The arm of a swing clamp reaches from the cylinder's rod to the work and presses on it through a contact screw. Measure from the rod's axis and the arm's underside.

- Rod end: a 1:2.5 cone, 13.77 across at the underside, narrowing upward and ending at 8.5
- Fixing: M8 x 16 socket screw into the rod, head 13 x 8, over a 13 x 0.8 lock washer, tightened to 20 N m
- Contact screw: M6, parallel to the rod, 50 from the axis
- Load: 231 N upward at the contact screw
- Below: the cylinder's top, 4 mm under the arm at its lowest
- The fitter sets the arm in any direction
- Weld spatter and coolant; 2,000 a year

42CrMo4 is chosen for the socket, where the screw drives the cone in and stretches thin walls. Square bar, 16 x 16, bought quenched and tempered, needs only sawing and milling; blackening finishes it.

A plain conical socket without a key lets the arm point anywhere. It runs up to a counterbore, 14.5 wide and 6.5 deep, whose floor lies 1 mm above the rod's end. So the screw always pulls the cone tight, and its head is mostly sunk.

The counterbore leaves 0.75 mm of wall on each side. The load's moment is 231 × 50 = 11.6 N m. If the walls at the axis took all of it, they would be squeezed at the top, where the section modulus is about 79 mm³, with about 150 MPa, and stretched at the underside, where it is about 104 mm³, with about 110 MPa, on top of the stretch from the screw. That stretch is the larger: at 20 N m the screw pulls with about 12.5 kN, which the cone, at a friction of 0.15, turns into about 5.5 kN in each side wall, or 225 MPa over its 24.5 mm². The cone also pushes low: spread evenly, its push lies about 2.9 mm below the middle of the walls' section, and this bending adds some 300 MPa at the lower rim. The sum there is some 635 MPa. That is beyond the yield of annealed bar; quenched and tempered, the steel yields at 750 MPa or more.

Toward the tip the moment fades, so the top slopes from 16 down to 8 and saves weight. About 9 mm remains at the M6 hole, enough for its thread. The upper countersink is cut square to the slope.

The part in CadQuery (millimetres):

```python
"""Arm. The origin lies on the rod's axis at the arm's underside; only ARM_Z, ROD_TOP_Z and cone_d's z count from the cylinder's base, with the arm at its lowest."""

import math
import cadquery as cq

EDGE = 0.3  # broken edges and small lead-ins
ARM_Z = 82
ARM_W = 16
ARM_H = 16
ARM_BACK = 10
ARM_FRONT = 56
ARM_FLAT = 11.5  # the top slopes from here to the tip
ARM_TIP_H = 8
ARM_EDGE = 0.4
REACH = 50
TIP_THREAD = 6  # M6 for the contact screw
TIP_SINK_D = 7
HEAD_BORE_D = 14.5
HEAD_BORE_DEPTH = 6.5
SOCKET_DEPTH = ARM_H - HEAD_BORE_DEPTH  # the cone runs through to the counterbore
SLOPE = math.degrees(math.atan2(ARM_H - ARM_TIP_H, ARM_FRONT - ARM_FLAT))
ROD_D = 14
ROD_RUN_D = ROD_D - 0.03  # ground within f7, to run in the cylinder's guide bush
ROD_TOP_Z = ARM_Z + SOCKET_DEPTH - 1  # the rod ends short of the washer, so that the cone always grips
CONE_L = 9
TAPER = 1 / 2.5  # steep enough to spare the arm's side walls, and to let go when the screw is loosened


def cone_d(z):
    """Diameter of the cone between rod and arm at the height z."""
    return ROD_RUN_D - TAPER * (z - (ROD_TOP_Z - CONE_L))


def socket_d(depth):
    """Diameter of the arm's socket at that depth."""
    return cone_d(ARM_Z + depth)


def half_section(*corners):
    """Half the section of a round piece or hole, from (diameter, z) corners."""
    return cq.Workplane("XZ").polyline([(d / 2, z) for d, z in corners]).close()


def arm_top(x):
    """Height of the arm's top above its underside at x."""
    return ARM_H - max(-x - ARM_FLAT, 0) * math.tan(math.radians(SLOPE))


# All edges are broken but the crease in the top
arm = (
    cq.Workplane("XZ")
    .polyline([(-ARM_FRONT, 0), (ARM_BACK, 0), (ARM_BACK, ARM_H), (-ARM_FLAT, ARM_H), (-ARM_FRONT, ARM_TIP_H)])
    .close()
    .extrude(ARM_W / 2, both=True)
    .edges()
    .filter(lambda e: abs(e.Center().x + ARM_FLAT) > 1)
    .chamfer(ARM_EDGE)
)

# Counterbore for the screw's head, and the cone socket under it
arm = arm.faces(">Z").workplane(origin=(0, 0, ARM_H)).hole(HEAD_BORE_D, HEAD_BORE_DEPTH)
socket = half_section(
    (0, 0), (socket_d(EDGE) + 2 * EDGE, 0), (socket_d(EDGE), EDGE),
    (socket_d(SOCKET_DEPTH), SOCKET_DEPTH), (0, SOCKET_DEPTH),
).revolve(360, (0, 0, 0), (0, 1, 0))
arm = arm.cut(socket)

# Tip hole, countersunk square to each face
arm = (
    arm.faces("<Z")
    .workplane(origin=(-REACH, 0, 0))
    .cskHole(TIP_THREAD, TIP_THREAD + 2 * EDGE, 90)
)
tip_sink = cq.Solid.makeCone(
    TIP_SINK_D / 2, 0, TIP_SINK_D / 2,
    pnt=cq.Vector(-REACH, 0, arm_top(-REACH)),
    dir=cq.Vector(math.sin(math.radians(SLOPE)), 0, -math.cos(math.radians(SLOPE))),
)
arm = arm.cut(cq.Workplane(obj=tip_sink))

result = arm
```
